- Flexible joint between a drone's motor pod and the rod that carries a spray nozzle. When the nozzle catches the crop, the joint must bend at least 30° at 10 N on the tip, then straighten by itself.
- Above: a fixed plastic spigot, 21 mm long, tapering from 16.3 to 15.8 mm, with a shoulder at its top.
- Below: a metal rod, 16 mm outside. Its end is 12 mm under the spigot's; the nozzle's tip is 161 mm below that end.
- Two band clamps, 7 mm wide, close to a 20.8 mm bore.
- The liquid runs in a separate hose outside.
- Sun, pesticide mist, 0 to 40 °C.
- 8,000 a year.

A plain length of silicone tube is enough. It stays soft over the temperature range and stands sunlight. Cut from extruded stock, it needs no mould.

The bore is 15.5 mm, so it stretches onto both the spigot and the rod. The outside is 21.5 mm, which the clamps squeeze as they close to 20.8.

The length is 58 mm: 21 on the spigot, 12 free and 25 on the rod. Only the free part bends. With a 3 mm wall its second moment is 7,655 mm⁴. At 10 N the moment in its middle is 10 x 167 = 1,670 N mm. With a modulus of about 3 MPa the bend is 1,670 x 12 / (3 x 7,655) = 0.87 rad with a constant lever. The lever shortens as the rod swings, so it settles near 0.68 rad, or about 40°. The rubber's hardness varies, so this needs a test.

The model, in CadQuery:

```python
"""Rod root. A silicone sleeve that lets the rod bend aside when it strikes the crop."""

import cadquery as cq

ROOT_D, ROOT_BORE, ROOT_Z = 21.5, 15.5, (-89, -31)

outer = ROOT_D
bore = ROOT_BORE
length = ROOT_Z[1] - ROOT_Z[0]

result = cq.Workplane("XY").circle(outer / 2).circle(bore / 2).extrude(length)
```
